- Closes the front of a lathe centre's stationary head, holds the shaft seal and keeps a bearing's outer ring from coming forwards.
- Datum: the head's front face, z = 0, positive into the head.
- Head: bore 42.005 mm; flat face from 42.2 to 43.1 mm across; outside 44.6 mm behind the edge chamfer, so the wall is only 1.3 mm.
- Outer ring: front face at z = 5, 42 mm outside, 36 mm bore.
- Spindle: 26 mm, turning at up to 3,000 rpm through the middle; chips must be kept out.
- Seal: 26 × 37 × 7 mm, pressed in from the inner side, clear of the bearing.
- Room: up to 8 mm in front of the head.
- Loads: none in work, only handling pulls. It must not loosen, nor offer anything that catches a sleeve.
- Coolant and chips all round; 10,000 a year.

With 1.3 mm of wall in the head there is no room for a thread, so the cap is a press fit: a 42.065 mm spigot, 0.06 mm over the bore. It is turned from C45 tube, which saves drilling out the middle, and blackened and oiled against rust.

The spigot is 5 mm long, so when the flange seats, its end lies at the outer ring. A relief 0.8 mm wide under the flange keeps the corner clear and lets the faces meet. The flange is 43 mm across, just inside the edge of the head's flat.

The seal's 37 mm seat is 7.3 mm deep, which holds the 7 mm seal 0.3 mm short of the bearing. In front of it a 1.7 mm web closes to 26.5 mm, a 0.25 mm gap round the spindle against chips. The flange stands 4 mm proud, with a 45° bevel and no spanner holes.

CAD program (FreeCAD, mm):

```python
"""Cap. Here z = 0 is its own front face and z points into the head, whose front face lies at z = 4."""

import math

import FreeCAD as App
import Part
from FreeCAD import Vector

BALL_OD = 42
SEAL_OD = 37
CAP_FIT = 0.06
SEAT_PLAY = 0.005
LEAD_ANGLE = 15  # of the lead-ins to all fits
CAP_D, CAP_FACE_D, CAP_BEVEL_L, FLANGE_L = 43, 37, 3, 4
CAP_GAP = 0.25  # round the spindle; keeps chips out
SPIGOT_L, SPIGOT_LEAD = 5, 0.5  # pressed into the head's bore until the flange seats
CAP_RELIEF_W, CAP_RELIEF_D = 0.8, 41.6
SEAL_DEPTH, SEAL_LEAD = 7.3, 0.7
SEAT_D = BALL_OD + SEAT_PLAY
NOSE_D = 26
CAP_L = FLANGE_L + SPIGOT_L
CAP_BORE, SPIGOT_D = NOSE_D + 2 * CAP_GAP, SEAT_D + CAP_FIT


def flare(length):
    """By how much a lead-in of that length changes the diameter."""
    return 2 * length * math.tan(math.radians(LEAD_ANGLE))


def turn(*outline):
    """Revolves an outline of (diameter, z) about z."""
    points = [Vector(d / 2, 0, z) for d, z in outline]
    section = Part.Face(Part.makePolygon(points + points[:1]))
    return section.revolve(Vector(0, 0, 0), Vector(0, 0, 1), 360)


cap = turn(
    # Flange
    (CAP_BORE, 0),
    (CAP_FACE_D, 0),
    (CAP_D, CAP_BEVEL_L),
    (CAP_D, FLANGE_L),
    # Spigot, with a relief under the flange; its end keeps the outer ring in
    (CAP_RELIEF_D, FLANGE_L),
    (CAP_RELIEF_D, FLANGE_L + CAP_RELIEF_W),
    (SPIGOT_D, FLANGE_L + CAP_RELIEF_W),
    (SPIGOT_D, CAP_L - SPIGOT_LEAD),
    (SPIGOT_D - flare(SPIGOT_LEAD), CAP_L),
    # Bore, and the seal's seat (H8) with its lead-in
    (SEAL_OD + flare(SEAL_LEAD), CAP_L),
    (SEAL_OD, CAP_L - SEAL_LEAD),
    (SEAL_OD, CAP_L - SEAL_DEPTH),
    (CAP_BORE, CAP_L - SEAL_DEPTH),
)

result = cap
Part.show(result)
```
